- Carries the gearmotor of a heavy roller conveyor, low between its rollers.
- Datum: the motor's shaft axis, at its mounting face.
- Gearmotor: 17 kg, centre of mass about 200 behind the face; pilot 80; four M8 threads on a 72 square. The sprocket side passes through the part.
- Below: a hollow steel cross member, 80 wide with corner radii of 6, so flat over 68; top 95.7 under the axis, for welding.
- Rollers leave ±107 free beside the axis.
- Sprocket rows lie 36 and 58 in front of the mounting face.
- Worst load: one chain pulls 3.2 kN in the outer row, 37° above level, to one side, with the motor's torque at 0.09 kNm.
- The motor's case needs an M6 earth point here.
- 24 a year.

The motor hangs behind the plate and the chain pulls up in front of it, so both tilt it the same way. The chain's upward 1.9 kN at 53 mm and the motor's weight at 200 mm make 0.135 kNm.

The foot is the tightest place, because only 68 mm of it stands on the cross member, between the rounded corners. In 10 mm S235 that is 1,133 mm³, so the tilt gives 119 MPa. The sideways 2.6 kN, acting 96 above the foot, and the motor's torque, which can act the same way, add 44 MPa, and the sideways pull's twist brings 66 MPa of shear. Together that makes about 200 MPa. S235 yields at 235, so 10 mm is just enough, but a thinner plate would not be.

The plate is 150 wide and reaches 62 above the axis, clear of the rollers. It is laser-cut with its 80 mm pilot hole. The 9 mm screw holes and the M6 earth thread, placed in an upper corner beside the motor, are then drilled.

CAD program (CadQuery, mm):

```python
"""Stack motor plate."""

import cadquery as cq

CLEAR = {3: 3.4, 5: 5.5, 6: 6.6, 8: 9, 10: 11, 12: 13.5, 16: 17.5, 20: 24}  # clearance holes
LINK = 12.7
GEARMOTOR_PILOT = 80
GEARMOTOR_GRID = 72
GEARMOTOR_PLATE_T = 10
GEARMOTOR_PLATE_W = 150
GEARMOTOR_EARTH = (62, 48)  # the earth screw in the plate, beside the terminal box
STACK_AXIS = 240
SLEEPER_H = 30
STACK_MOTOR_Z = STACK_AXIS - 9 * LINK


def gearmotor_plate(under, box_side):
    """box_side: 1 where the motor's terminal box is on top, -1 where it hangs."""
    y, z = GEARMOTOR_EARTH
    return (
        cq.Workplane("YZ")
        .moveTo(0, (62 - under) / 2)
        .rect(GEARMOTOR_PLATE_W, 62 + under)
        .extrude(GEARMOTOR_PLATE_T)
        .edges("|X")
        .fillet(5)
        .pushPoints([(0, 0)])
        .circle(GEARMOTOR_PILOT / 2)
        .cutBlind(GEARMOTOR_PLATE_T)
        .pushPoints([(a, b) for a in (-GEARMOTOR_GRID / 2, GEARMOTOR_GRID / 2) for b in (-GEARMOTOR_GRID / 2, GEARMOTOR_GRID / 2)])
        .circle(CLEAR[8] / 2)
        .cutBlind(GEARMOTOR_PLATE_T)
        .pushPoints([(y * box_side, z * box_side)])
        .circle(6 / 2)
        .cutBlind(GEARMOTOR_PLATE_T)
    )


def make_stack_motor_plate():
    return gearmotor_plate(STACK_MOTOR_Z - SLEEPER_H, 1)


result = make_stack_motor_plate()
```
